Background: at the operator's end of a large router, a beam closes the bed across the ends of its two side beams. The table's front edge rests on it, and boards are slid on over it.

Positions are from the bed's centre line (x), the side beams' end faces (y, forward) and the table's underside (z).

- Side beams: 200 x 200 mm steel tube, x = 1380 to 1580 on each side, z = -200 to 0.
- Supports under it at z = -200: a leg at each corner from x = 1350 outward, and a post at x = 0.
- Table screws: M6 at x = ±14 and ±1511, y = 20.
- An emergency-stop box on the front: two M5 screws 88 mm apart, centred on x = 1200, z = -100.
- Width over the 6 mm plates that close its ends: 3160 mm.
- Half a tonne of boards may rest on the edge during loading.
- 40 a year.

Half a tonne on the edge is about 5,000 N. Its worst place is midway between the post and a leg, a span of 1,350 mm.

I use 100 x 200 x 6 rectangular tube in S235, standing upright. Its 200 mm height covers the whole end of each side beam, so the weld can run all round. For the load above it bends FL³/48EI = 0.07 mm at about 10 MPa. A square 200 tube would add 100 mm to the bed's length and gain nothing needed.

The tube is sawn to 3,148 mm, which leaves 6 mm at each end for the closing plates.

Four M6 threads for the table sit in the top wall, 20 mm from the rear face. That just keeps them on the flat, beyond the 12 mm corner radius. Two M5 threads at half height hold the stop box. The table's four are drilled after welding, so that they match the table and not the weld shrinkage. The stop box's two are drilled before the closing plates go on, as vents: a sealed tube would blow hot air through its last weld and build up pressure when the bed is stress-relieved.

CAD program (CadQuery, mm):

```python
"""Front beam. The origin is the middle of the tube: 50 forward of the side beams' end faces and 100 below the table's underside."""

import cadquery as cq

SIDES = (1, -1)
BED_L = 6600
BED_HALF = 1580
END_TUBE = (100, 200, 6)
CAP_T = 6
STOP_BUTTON_AT = (1200, 615)
STOP_BUTTON_HOLES = 88
PANEL_W = 1525
PANEL_L = 1220
TABLE_START = 440
PANEL_YS = [TABLE_START + k * PANEL_L for k in range(5)]
BORDER_X, BORDER_Y = 14, 20


def pair(w, at=(0, 0)):
    return [(at[0] + s * w / 2, at[1]) for s in SIDES]


def box_tube(plane, section, length):
    w, h, wall = section
    outer = cq.Workplane(plane).rect(w, h).extrude(length / 2, both=True).edges("|X").fillet(2 * wall)
    inner = (
        cq.Workplane(plane)
        .rect(w - 2 * wall, h - 2 * wall)
        .extrude(length / 2, both=True)
        .edges("|X")
        .fillet(wall)
    )
    return outer.cut(inner)


y = PANEL_YS[-1] + PANEL_L - BORDER_Y - BED_L + END_TUBE[0] / 2
result = (
    box_tube("YZ", END_TUBE, 2 * (BED_HALF - CAP_T))
    .copyWorkplane(cq.Workplane("XY", origin=(0, 0, END_TUBE[1] / 2)))
    .pushPoints([(s * x, y) for s in SIDES for x in (BORDER_X, PANEL_W - BORDER_X)])
    .circle(6 / 2)
    .cutBlind(-END_TUBE[2])
    .copyWorkplane(cq.Workplane("XZ", origin=(0, END_TUBE[0] / 2, 0)))
    .pushPoints(pair(STOP_BUTTON_HOLES, (STOP_BUTTON_AT[0], 0)))
    .circle(5 / 2)
    .cutBlind(END_TUBE[2])
)
```
